A levelling rod on a robot arm hangs at each end on an overhung pin, which this brief covers. The rod's eye is 54 mm wide. Two taper rollers of 30 mm bore, with a ring between them, fill the middle 38 mm of it, and a 40 mm lip seal, 7 mm wide, closes each face. A 12 mm spacer follows, then a fixed lug 38 mm thick with a 30 mm H7 bore; its face is 31 mm from the eye's middle. Bearings, ring and spacer must be clamped against the lug with about 50 kN, and only the space behind the lug is free. A collar there, 44 mm across and 10 mm thick, carries the pin's nut across the bore. The rod loads the pin with 7.5 kN, and hard stops may double that. It swings slowly, in dust. 600 a year.

The pin is a cantilever: 15 kN at 31 mm bends it with 465 N m at the lug, which is 175 MPa in a 30 mm journal. The clamping adds about 70 MPa. Quenched and tempered 42CrMo4 takes both, and plain turning makes the whole form.

The journal is 29.98 mm and 86 long. It ends 2 mm inside the lug's back, so that the clamping force goes into the lug and not onto the journal's own end. Behind it are a relief of 16.4 mm diameter and an M20 thread. The 50 kN gives 237 MPa in the relief, the pin's smallest section.

The head is 40 mm across and 8 long. It holds the outer bearing, serves as the track for the outer seal and ends flush with the eye, so nothing sticks out. There is thus no room for a hexagon; two 5 mm holes take a pin spanner while the nut is tightened.

The model, in FreeCAD:

```python
"""Front rod pin. z = 0 is the underside of the head, 19 mm from the eye's middle; the thread points to -z."""

import math
import FreeCAD as App
import Part
from FreeCAD import Vector

LEAD_IN = 0.8
SMALL_BORE, SMALL_SEAL_D, SMALL_SEAL_WIDTH = 30, 40, 7  # 32006
LINK_EYE = 27
LINK_GAP = 4
LINK_LUG = 38
LINK_THREAD = 40


def turned(profile):
    """A profile of (radius, z) points revolved about an upright axis."""
    wire = Part.makePolygon([Vector(r, 0, z) for r, z in profile + profile[:1]])
    return Part.Face(wire).revolve(Vector(0, 0, 0), Vector(0, 0, 1), 360)


def drilled(spot, d, depth, point=140):
    r = d / 2
    tip = r * math.tan(math.radians(90 - point / 2))
    return turned([(0, r), (0, -depth - tip), (r, -depth), (r, r)]).translated(spot)


def steps(z, *lands, chamfer=LEAD_IN):
    """A stepped profile from z upward, land by land (diameter, length), with a chamfer on each edge that stands out."""
    profile = []
    sizes = [0, *[d for d, _ in lands], 0]
    for (d, length), below, above in zip(lands, sizes, sizes[2:]):
        r = d / 2
        profile += [(r - chamfer, z), (r, z + chamfer)] if below < d else [(r, z)]
        z += length
        profile += [(r, z - chamfer), (r - chamfer, z)] if above < d else [(r, z)]
    return profile


LINK_SPACER_LENGTH = SMALL_SEAL_WIDTH + 1 + LINK_GAP
LINK_JOURNAL = 2 * (LINK_EYE - SMALL_SEAL_WIDTH - 1) + LINK_SPACER_LENGTH + LINK_LUG - 2
HEAD = SMALL_SEAL_WIDTH + 1

outside = steps(-LINK_JOURNAL - LINK_THREAD, (20, LINK_THREAD - 5), (16.4, 5), (SMALL_BORE - 0.02, LINK_JOURNAL), (SMALL_SEAL_D, HEAD))
part = turned(outside + [(0, outside[-1][1]), (0, outside[0][1])])

# two holes for a pin spanner
for x in (12, -12):
    part = part.cut(drilled(Vector(x, 0, HEAD), 5, 5))

result = part
Part.show(result)
```
